- Lines the hollow joint of a robot's forearm, so that a 22 mm welding cable never touches the reducer spinning round it.
- It sits in a steel shaft and turns with it. Socket: 54 mm bore, 18 mm deep, with a groove 55 mm across in its last 2.5 mm. Beyond the socket the shaft's bore is 50 mm.
- Distances from the socket's floor: reducer bore of 55 mm from 21 to 76, at up to 2,450 rpm; pulley bore of 58 mm to 85; a seal lip for 53.6 mm at 91; a fixed cover with a 56 mm hole, which ends at 95.
- The cable twists and slides in it. Grease and dust are about.
- It must go in from the open end without tools or screws.
- Yearly need: 400.

Between a 50 mm passage and a reducer bore of 55 mm there is room for a thin wall only, and the cable rubs on it. Acetal slides well, doesn't mind grease and turns cleanly from tube.

- The bore is 50 mm, flush with the shaft's, so the cable meets no step. The wall is 1.8 to 2 mm.
- In the socket the tube is 54 mm across. Beyond it the outside drops to 53.6 mm, which leaves 0.7 mm to the spinning reducer and suits the seal lip.
- A barb near the front end stands 0.35 mm proud and snaps into the groove. A tapered nose starts it. On a closed ring it wouldn't go in by hand: squeezing that by 0.35 mm a side takes over 1,000 N all round, and so a push of over 700 N. So eight slots, 2 mm wide and 16 mm long, part the front end into fingers, which bend in under a push of some 130 N at most. That strains their roots by about 1%, which acetal springs back from.
- The slots end 2 mm inside the socket, so the closed tube still fills its mouth against grease. They are too narrow for the cable to sink into, and their edges are deburred, since it rubs across them.
- The length of 96 mm carries the tube 1 mm past the cover, so the cable bears on plastic there too. The bore's rear mouth is chamfered.

CAD program (CadQuery, mm):

```python
"""Guard tube."""

import cadquery as cq

BARB = 0.35  # how far the barb stands proud
CABLE_BORE = 50
GUARD_D = 54
GUARD_SEAT = 18
GUARD_L = 96
FINGERS, SLOT_W, SLOT_L = 8, 2, 16  # slots part the front end into fingers, so that the barb goes in by hand
GUARD_PROFILE = [
    (CABLE_BORE / 2, 0),
    (GUARD_D / 2 - 0.5, 0),
    (GUARD_D / 2 + BARB, 1.8),
    (GUARD_D / 2 + BARB, 2.3),
    (GUARD_D / 2, 2.3),
    (GUARD_D / 2, GUARD_SEAT),
    (GUARD_D / 2 - 0.2, GUARD_SEAT + 1),
    (GUARD_D / 2 - 0.2, GUARD_L),
    (CABLE_BORE / 2 + 0.6, GUARD_L),
    (CABLE_BORE / 2, GUARD_L - 1),
]

result = cq.Workplane("XZ").polyline(GUARD_PROFILE).close().revolve(360, (0, 0, 0), (0, 1, 0))

# from inside the bore out through the wall
guard_slot = (
    cq.Workplane(cq.Plane(origin=(CABLE_BORE / 2 - 1, 0, 0), xDir=(0, 0, 1), normal=(1, 0, 0)))
    .slot2D(2 * SLOT_L, SLOT_W)
    .extrude(4)
)
for k in range(FINGERS):
    result = result.cut(guard_slot.rotate((0, 0, 0), (0, 0, 1), 360 / FINGERS * k))
```
